- Bracket in a robot's lift: it holds the gearmotor that turns the lift screw, and the sensor that finds the driving position.
- Datum: lift screw axis x = y = 0; z = 0 is the face of two frame bosses, which the bracket meets from below.
- Bosses: M4 threads at x = −36, y = ±25.
- Gearmotor, 25 across, hangs below with its shaft up at x = −36, y = 0. Centring collar 7 mm, two M3 threads at y = ±8.5. Its pinion turns from z = 2.3 upward.
- Sensor: M5 × 0.5 thread, 18 long, at z = −26. It points at the screw axis from 28° off the motor's direction, toward +y, and ends 0.5 mm from a flange of 44 mm diameter that moves up past it by 26 mm.
- Motor torque: up to 0.8 N m.
- 2,000 a year.

Motor and sensor both have to sit true to the lift screw, so one bent piece holds both. The gear force is only 0.8 N m / 12 mm = 67 N, which 2 mm of S235 carries easily. Steel also gives the sensor's fine thread four full turns in that thickness. The piece is laser-cut, bent once and zinc-plated.

The flat part is 18 × 61 mm. A 7.2 mm hole centres the motor's collar, and its M3 screws go in from above. Their low heads end 0.65 mm below the pinion.

A 9 mm wide leg, turned 28° in plan, bends straight down and faces the flange square on, with 2 mm between them, so the flange can travel past. The sensor screws through the leg, and its own thread sets the 0.5 mm gap.

The model, in CadQuery:

```python
"""Motor plate. The lift screw's axis is at x = -74, y = 0, and the face of the frame's bosses at z = 137."""

import cadquery as cq

STRUT_X = -74
SEAT_Z = 109
SEAT_T = 4
LIFT_MODULE = 1
GEAR_TEETH = 48
PINION_TEETH = 24
LIFT_MOTOR_X = STRUT_X - LIFT_MODULE * (GEAR_TEETH + PINION_TEETH) / 2
PLATE_T, MOTOR_PLATE_Z, MOTOR_PLATE_Y, MOTOR_SCREW_Y = 2, 135, 25, 8.5
SENSOR_ANGLE = 28
SENSOR_Z = SEAT_Z + SEAT_T / 2
SENSOR_LEG_R = 24
SENSOR_D = 5

top = MOTOR_PLATE_Z + PLATE_T

plate = (
    cq.Workplane("XY", origin=(LIFT_MOTOR_X, 0, MOTOR_PLATE_Z))
    .box(18, 61, PLATE_T, centered=(True, True, False))
    .edges("|Z")
    .fillet(2)
    .faces(">Z")
    .workplane(origin=(LIFT_MOTOR_X, 0, top))
    .hole(7.2)
    .pushPoints([(0, MOTOR_SCREW_Y), (0, -MOTOR_SCREW_Y)])
    .hole(3.4)
    .faces(">Z")
    .workplane(origin=(LIFT_MOTOR_X, 0, top))
    .pushPoints([(0, MOTOR_PLATE_Y), (0, -MOTOR_PLATE_Y)])
    .hole(4.5)
)

# The section of the folded sheet; inside radius one thickness.
leg = (
    cq.Workplane("XZ")
    .moveTo(-SENSOR_LEG_R, SENSOR_Z - 7)
    .lineTo(-SENSOR_LEG_R, top - 2 * PLATE_T)
    .tangentArcPoint((-SENSOR_LEG_R - 2 * PLATE_T, top), relative=False)
    .lineTo(-SENSOR_LEG_R - 13, top)
    .lineTo(-SENSOR_LEG_R - 13, MOTOR_PLATE_Z)
    .lineTo(-SENSOR_LEG_R - 2 * PLATE_T, MOTOR_PLATE_Z)
    .tangentArcPoint((-SENSOR_LEG_R - PLATE_T, top - 2 * PLATE_T), relative=False)
    .lineTo(-SENSOR_LEG_R - PLATE_T, SENSOR_Z - 7)
    .close()
    .extrude(4.5, both=True)
)
sensor_hole = (
    cq.Workplane("YZ", origin=(-SENSOR_LEG_R - PLATE_T, 0, SENSOR_Z))
    .circle(SENSOR_D / 2)
    .extrude(PLATE_T)
)

# its x points through the sensor at the lift screw's axis
leg = (
    leg.cut(sensor_hole)
    .rotate((0, 0, 0), (0, 0, 1), -SENSOR_ANGLE)
    .translate((STRUT_X, 0, 0))
)

result = plate.union(leg)
```
